Design the lid over the battery of a toy quadcopter. Datum: floor under the craft's centre, y aft, z up.
- Opening in the cover: 33.8 mm wide, y -41.2 to 15.2, then 9.9 wide to y 22.7. A ledge at z 47.4 surrounds the 26 mm wide bay.
- Cover: an arc of radius 28.6, crown near z 55; 0.8 thick and open underneath at the front edge.
- Screw boss: (0, 18.3), top z 47.4. The 2 mm screw has a 3.8 head and, below it, a neck 1.4 across and 2.5 long. It must stay with the lid when undone.
- Charging socket: (0, -27), nose 4.2 across to z 55.1, shoulder 4.8 across to z 54.2. The lid keeps it in.
- Cell: top at z 47, with a 12 x 26 x 4 sponge on it centred at y -1.7. Squeeze the sponge by a third and let the pouch swell.

A thumb presses with 20 N. Use is at 5 to 40 °C, and every gram matters. We need 100,000 a year.

The lid continues the cover's arc, and an arch carries a thumb well for its weight, so I mould it in PP with a 0.8 mm shell. Three cross ribs tie the arch. With two lengthwise ribs at x ±4 they end at z 49.7, which squeezes the sponge by 1.3 mm and leaves 2.7 mm above the pouch.

One screw is enough if the front hooks in. A tongue 8 mm wide and 2 mm long slides under the cover's edge, on a 1 mm front wall. At the rear a tab slopes down by 14 degrees, with a 4.8 mm well for the screw head.

The screw hole is 1.7 mm. The 2 mm thread has to be driven through it, and then the 1.4 mm neck turns freely, so the screw stays. A 4.5 mm hole passes the socket's nose but not its shoulder.

The weak spot is a lasting load: I estimate yielding from about 16 N, though a brief 20 N should pass. That needs a test.

The model, in FreeCAD:

```python
"""Hatch."""

import math

import FreeCAD as App
import Part
from FreeCAD import Vector

WALL = 1.0  # of the front wall, the tongue and the floor that the screw's head bears on
SHELL = 0.8  # of cover, ring flanges and hatch
DRAFT = 1
TOP = 36  # the wing's upper face above the floor
HUMP_R, HUMP_BLEND, HUMP_SINK = 28.6, 10, 0.25
CROWN = [(-136, 0.1), (-126, 2.9), (-116, 7.3), (-106, 11), (-96, 13.7), (-86, 15.6), (-76, 17), (-66, 17.9), (-56, 18.5), (-46, 18.9), (-36, 19.1), (-26, 19.2), (-16, 19.2), (-6, 19.1), (4, 18.9), (14, 18.4), (24, 17.5), (34, 15.8), (44, 13.2), (52, 9.3), (59, 4.6), (64, 0.8)]
FLANGE_Z = TOP + SHELL
HATCH_W = 33.4
HATCH_FRONT = -41
HATCH_REAR = 15
TAB_W, TAB_REAR, WELL_Y, WELL_D = 9.5, 22.5, 18.3, 4.8
TAB_SLOPE = 14  # the tab dips under the cover's line
LEDGE_Z = 47.4
TONGUE_W, TONGUE_L, TONGUE_Z = 8, 2, 52.6
RIB_X, RIB_T, RIB_Z = 4, 0.8, 49.7  # they press the cell's pad, and leave the pouch room to swell
CROSS_RIB_Y = (-16.5, -1, HATCH_REAR - RIB_T / 2)  # tie the arch under a thumb; the last carries the screw's well
HATCH_HOLE = 1.7
JACK_Y = -27
JACK_NOSE_D = 4.2
SKY = 60  # above everything


def block(x, y, z, size, height, taper=0.0, r=0.0):
    """A block centred on x, y that stands on z; with taper (degrees of draft) it narrows as it goes."""
    a, b = size[0] / 2, size[1] / 2
    if taper:
        d = height * math.tan(math.radians(taper))
        wedge = Part.makeWedge(-a, 0, -b, -b + d, -a + d, a, height, b, b - d, a - d)
        return wedge.rotated(Vector(0, 0, 0), Vector(1, 0, 0), 90).translated(Vector(x, y, z))
    box = Part.makeBox(2 * a, 2 * b, height, Vector(x - a, y - b, z))
    if r:
        box = box.makeFillet(r, [e for e in box.Edges if e.BoundBox.ZLength > height / 2])
    return box


def post(x, y, z0, z1, d, taper=0.0):
    """A round post, d across at z0; with taper it narrows toward z1."""
    far = d / 2 - (z1 - z0) * math.tan(math.radians(taper))
    base = Vector(x, y, z0)
    return Part.makeCone(d / 2, far, z1 - z0, base) if taper else Part.makeCylinder(d / 2, z1 - z0, base)


def hump_section(y, crown, base, inset):
    """The fuselage across y: its arc and two blends, which run out just under base."""
    big, small, foot = HUMP_R - inset, HUMP_BLEND + inset, base - HUMP_SINK - inset
    rise = max(crown - inset - foot, 0.05)
    turn = math.acos(1 - rise / (big + small))
    half, side = (big + small) * math.sin(turn), []
    for k in range(9):
        run = (big + small) * turn * k / 8
        a, b = run / big, ((big + small) * turn - run) / small
        side.append((big * math.sin(a), foot + rise - big * (1 - math.cos(a))) if a < turn else (half - small * math.sin(b), foot + small * (1 - math.cos(b))))
    return closed_section(y, side, foot - 3)


def closed_section(y, side, back):
    """A symmetric section across y from the points (x, z) of one side, closed at the height back."""
    points = [Vector(-x, y, z) for x, z in side[:0:-1]] + [Vector(x, y, z) for x, z in side]
    corners = [points[-1], Vector(side[-1][0], y, back), Vector(-side[-1][0], y, back), points[0]]
    curve = Part.BSplineCurve()
    curve.interpolate(Points=points, Parameters=[float(k) for k in range(len(points))])
    return Part.Wire([curve.toShape()] + [Part.LineSegment(a, b).toShape() for a, b in zip(corners, corners[1:])])


def cover_hump(inset=0.0):
    sections = [hump_section(y, TOP + h, FLANGE_Z, inset) for y, h in CROWN[2:]]
    return Part.makeLoft(sections, True, False, False, 8)


def crown_z(y):
    return TOP + next(a[1] + (b[1] - a[1]) * (y - a[0]) / (b[0] - a[0]) for a, b in zip(CROWN, CROWN[1:]) if b[0] > y)


def hatch_plan(z, height):
    """The hatch's outline with its screw tab, extruded from z by height."""
    body = block(0, (HATCH_FRONT + HATCH_REAR) / 2, z, (HATCH_W, HATCH_REAR - HATCH_FRONT), height, r=0.6)
    tab = block(0, HATCH_REAR, z, (TAB_W, 2 * (TAB_REAR - HATCH_REAR)), height, r=2.5)
    return body.fuse(tab).removeSplitter()


def hatch_well():
    return post(0, WELL_Y, LEDGE_Z + WALL, SKY, WELL_D, -DRAFT)


def over_tab(drop=0.0):
    """All that lies above the screw tab's sloping top, or above a plane lower by drop."""
    slope = App.Placement(Vector(0, HATCH_REAR, crown_z(HATCH_REAR) - drop), App.Rotation(Vector(1, 0, 0), -TAB_SLOPE))
    above = block(0, 0, 0, (2 * TAB_W, 4 * TAB_W), 10).transformed(slope.toMatrix())
    return above.common(block(0, HATCH_REAR + TAB_W - drop, 0, (TAB_W + 1, 2 * TAB_W), 2 * SKY))


def make_hatch():
    hollow = block(0, 0, LEDGE_Z - 1, (HATCH_W - 2 * SHELL, 100), 20)
    hollow = hollow.common(cover_hump(SHELL))
    hollow = hollow.cut(post(0, WELL_Y, LEDGE_Z - 1, SKY, WELL_D + 2 * SHELL, -DRAFT))
    first, *_, last = CROSS_RIB_Y
    for x in (-RIB_X, RIB_X):
        hollow = hollow.cut(block(x, (first + last) / 2, RIB_Z, (RIB_T, last - first), 10, -DRAFT / 2))
    hollow = hollow.cut(block(0, HATCH_REAR + WALL / 2, RIB_Z, (WELL_D, WALL), 10, -DRAFT / 2))
    for y in CROSS_RIB_Y:
        hollow = hollow.cut(block(0, y, RIB_Z, (HATCH_W, RIB_T), 10, -DRAFT / 2))
    hollow = hollow.cut(over_tab(WALL + 0.3))
    hollow = hollow.cut(block(0, HATCH_FRONT + WALL / 2, RIB_Z, (HATCH_W, WALL), 10, -DRAFT / 2))  # the front wall carries the tongue
    hollow = hollow.removeSplitter()

    hatch = hatch_plan(LEDGE_Z, SKY - LEDGE_Z)
    hatch = hatch.common(cover_hump())
    hatch = hatch.cut(hollow)
    tongue = block(0, HATCH_FRONT - TONGUE_L / 2, TONGUE_Z, (TONGUE_W, TONGUE_L), WALL)
    tip = Vector(0, HATCH_FRONT - TONGUE_L, TONGUE_Z + WALL)
    tongue = tongue.makeChamfer(0.3, [e for e in tongue.Edges if e.CenterOfMass.distanceToPoint(tip) < 0.01])
    hatch = hatch.fuse(tongue).removeSplitter()
    for tool in (over_tab(), hatch_well(), post(0, WELL_Y, LEDGE_Z, SKY, HATCH_HOLE), post(0, JACK_Y, LEDGE_Z, SKY, JACK_NOSE_D + 0.3)):
        hatch = hatch.cut(tool)
    return hatch.removeSplitter()


result = make_hatch()
Part.show(result)
```
